An angle sensor reads a small magnet on the rear end of a servo motor's shaft, and this piece joins the two; 3,000 are needed a year. The steel shaft ends in a 4 mm hole, 7 mm deep. The magnet is a disc of 6 x 2.5 mm, magnetised across, whose outer face must stand 3.7 mm behind the shaft's end, 2.2 mm from the sensor board. During assembly a press tube of 12.5 mm bore passes over the piece, which afterwards turns at up to 1,500 rpm at about 90 °C.

The holder has to keep the magnet central without bending its field, so it must not be magnetic. Brass C360 meets that and turns quickly from bar.

A stem of 3.96 mm, 6 mm long, enters the shaft's hole with 0.02 mm a side for glue, and stops short of the bottom. The head is 9 mm across, which leaves 1.75 mm a side inside the press tube. It is 3.7 mm high, so a 2.5 mm deep pocket brings the magnet flush with its face, at the distance the sensor needs. The 1.2 mm floor keeps the magnet off the steel shaft, which would draw away part of its field.

The pocket is 6.04 mm wide, again with 0.02 mm a side for glue, inside a wall of about 1.5 mm.

CAD program (FreeCAD, mm):

```python
"""Magnet holder."""

import FreeCAD as App
import Part
from FreeCAD import Vector

GLUE_GAP = 0.02
HOLDER_R, HOLDER_HIGH, HOLDER_STEM_R, HOLDER_STEM, TARGET = 4.5, 3.7, 2, 6, (6, 2.5)


def holder_profile():
    """Stem, head and the magnet's pocket, as (radius, z)."""
    stem_r, pocket_r = HOLDER_STEM_R - GLUE_GAP, TARGET[0] / 2 + GLUE_GAP
    return [(stem_r - 0.3, -HOLDER_STEM), (stem_r, 0.6 - HOLDER_STEM), (stem_r, 0), (HOLDER_R, 0),
            (HOLDER_R, HOLDER_HIGH - 0.3), (HOLDER_R - 0.3, HOLDER_HIGH), (pocket_r, HOLDER_HIGH), (pocket_r, HOLDER_HIGH - TARGET[1])]


corners = [(0, -HOLDER_STEM), *holder_profile(), (0, HOLDER_HIGH - TARGET[1])]
points = [Vector(r, 0, z) for r, z in corners]
profile = Part.Face(Part.makePolygon(points + points[:1]))
holder = profile.revolve(Vector(0, 0, 0), Vector(0, 0, 1), 360)

result = holder
Part.show(result)
```
